The top of an air cylinder has to be closed, at up to 7 bar, by a part that also stops the piston. The barrel is 102 × 88 mm outside, with corners bevelled by 14 mm along the long sides and 10 mm along the short ones, and rounded to 2 mm. From its end face a mouth 85 mm in diameter goes 7 mm deep, to a step where the 75 mm bore begins. Air enters through a 3 mm hole in that step, 40.1 mm from the axis, and must reach the piston at all times. The piston is to stop with its top 6 mm below the end face; that top is flat all round between 36 and 43 mm in diameter. M6 threads for the fastening wait in the barrel's corners, 36.5 mm from the axis both ways. The barrel can warm to 80 °C, and 400 are built a year.

Three depths below the end face do the work. A spigot 84.8 mm in diameter goes 5 mm into the mouth and so leaves 2 mm over the step for the air. A central pad, 46 mm wide, goes 6 mm deep and meets the piston's flat ring. The 1 mm between them keeps air above the piston even at its stop.

The spigot's groove, with an 82 mm root, squeezes a 2 mm O-ring to 1.5 mm against the mouth.

At 7 bar the 85 mm mouth lifts the cover with 4.0 kN, 990 N a screw. The corners are 3.5 mm thick and bend over about 9 mm, along a line some 50 mm long: roughly 90 MPa, which 6061-T6 bears easily. Four 6.6 mm holes take the M6 screws, and the outline follows the barrel's.

Spigot, pad and groove are turned together, so they share one axis; outline, top and holes are milled.

CAD program (CadQuery, mm):

```python
"""Cover."""

import cadquery as cq

CYL_L = 102
CYL_W = 88
CYL_CORNER = (14, 10)
COVER_T = 3.5
TIES = [(x, y) for x in (-36.5, 36.5) for y in (-36.5, 36.5)]
MOUTH_D = 85
COVER_SPIGOT = 5
COVER_PAD_D = 46
COVER_PAD = 6
COVER_GROOVE = (82, 1.2, 2.7)


def turned(*points):
    """Revolves a half section of (radius, z) points about z."""
    return cq.Workplane("XZ").polyline(points).close().revolve(360, (0, 0, 0), (0, 1, 0))


def groove(radius, root_d, start, width):
    """The points of a seal groove in a rising half section."""
    return (radius, start), (root_d / 2, start), (root_d / 2, start + width), (radius, start + width)


def barrel_outline():
    """The section of the barrel and the outline of its cover."""
    x, y, (dx, dy) = CYL_L / 2, CYL_W / 2, CYL_CORNER
    return cq.Workplane("XY").polyline(
        [(x, dy - y), (x, y - dy), (x - dx, y), (dx - x, y), (-x, y - dy), (-x, dy - y), (dx - x, -y), (x - dx, -y)]
    ).close()


r, pad, (root, start, width) = MOUTH_D / 2 - 0.1, COVER_PAD_D / 2, COVER_GROOVE
spigot = turned((0, -COVER_PAD), (pad, -COVER_PAD), (pad, -COVER_SPIGOT), (r - 0.3, -COVER_SPIGOT), (r, 0.5 - COVER_SPIGOT),
                *groove(r, root, -start - width, width), (r, 0), (0, 0))  # the pad stops the piston

result = (
    barrel_outline()
    .extrude(COVER_T)
    .edges("|Z")
    .fillet(2)
    .union(spigot)
    .faces(">Z")
    .workplane(origin=(0, 0, 0))
    .pushPoints(TIES)
    .hole(2 * 3.3)
)
```
